A toy car's motor drives its wheel through a screw-shaped gear on the motor shaft. Design that gear. Datum: the face of the motor's can, on the shaft's axis.

- Shaft: 2 mm steel with knurls standing out to 2.12, ending 9 mm from the can. A plate fills the first 2.5 mm.
- Mating gear: 50 teeth, module 0.5, 20° pressure angle, in acetal. Its centre is 12.4 mm from the can and 15.62 to the side, its axis square to the shaft. It turns once for 50 turns of the motor.
- Speed 9,000 rpm; torque up to 1.1 mN m; thrust 1.6 N.
- Room round the shaft: 10 mm radius.
- A child pushes it on, with no way to get it wrong.
- Indoor use, including damp rooms; 40,000 a year.

Fifty turns to one on fifty teeth means a single thread, with a lead of π × 0.5 = 1.57 mm. The centre distance leaves 3.12 mm beyond the gear's 12.5 mm pitch radius. A 6 mm pitch diameter uses 3 mm and keeps 0.12 as allowance. The groove is also 0.08 mm wide of nominal, so damp and loose fits don't bind the teeth.

It is moulded in PA6, a different plastic from the acetal it rubs on. Slides form the thread.

To make it foolproof, both ends are the same: a blind bore 5.6 mm deep, with 0.8 mm left between the two. A right-hand thread stays right-hand when turned round. The shaft bottoms in either bore, which puts the worm 3.4 mm from the can, 0.9 mm clear of the plate. The 1.96 mm bore grips the knurls, with 1.4 mm of wall under the thread. At 12 mm long it reaches 3 mm past the gear's centre, and both ends taper so the thread runs out.

CAD program (FreeCAD, mm):

```python
"""Worm. Single start, right hand; its groove starts on +x at z = 0. A blind bore in each end lets it go on either way round.

z = 0 is the end towards the motor, 3.4 mm from the can's face, and z points away from the motor. WORM_Y and MOTOR_Y count the same way, but from the mating gear's centre."""

from math import pi, radians, tan
import FreeCAD as App
import Part
from FreeCAD import Vector

PRESS_BORE = 1.96  # in mouldings, on straight knurls that stand out to 2.12
BORE_LEAD = 0.3
MOTOR_SHAFT_L = 9
MODULE, PRESSURE_ANGLE = 0.5, radians(20)
LEAD = pi * MODULE
WORM_PITCH_D, WORM_L, WORM_Y = 6, 12, -9
BACKLASH = 0.08  # off the thread and off each tooth
MOTOR_Y = -12.4  # the can's front
WORM_BORE_L = MOTOR_Y + MOTOR_SHAFT_L - WORM_Y  # the motor's shaft bottoms in it


def press_bore(low, high, d=PRESS_BORE):
    """The half section of a bore that grips a shaft, with a lead-in at each end, from the top down."""
    r = d / 2
    return [(r + BORE_LEAD, high), (r, high - BORE_LEAD), (r, low + BORE_LEAD), (r + BORE_LEAD, low)]


def section(points):
    """A closed wire through (r, z) points in the XZ plane."""
    return Part.makePolygon([Vector(r, 0, z) for r, z in points + points[:1]])


pitch_r, slope = WORM_PITCH_D / 2, tan(PRESSURE_ANGLE)
tip, root, past = pitch_r + MODULE, pitch_r - 1.25 * MODULE, pitch_r + 1.2 * MODULE
half = lambda r: (LEAD / 2 + BACKLASH) / 2 + (r - pitch_r) * slope
path = Part.Wire(Part.makeHelix(LEAD, LEAD, pitch_r))
profile = section([(root, -half(root)), (past, -half(past)), (past, half(past)), (root, half(root))])
groove = path.makePipeShell([profile], True, True)

neck = root - 0.1  # both ends taper to under the root, so the thread runs out
end = [(0, WORM_BORE_L), (PRESS_BORE / 2, WORM_BORE_L), *press_bore(0, WORM_BORE_L)[2:], (neck, 0), (tip, tip - neck)]
blank = section(end + [(r, WORM_L - z) for r, z in reversed(end)])
worm = Part.Face(blank).revolve(Vector(0, 0, 0), Vector(0, 0, 1), 360)
for turn in range(-1, int(WORM_L / LEAD) + 1):
    worm = worm.cut(groove.translated(Vector(0, 0, turn * LEAD)))

result = worm
Part.show(result)
```
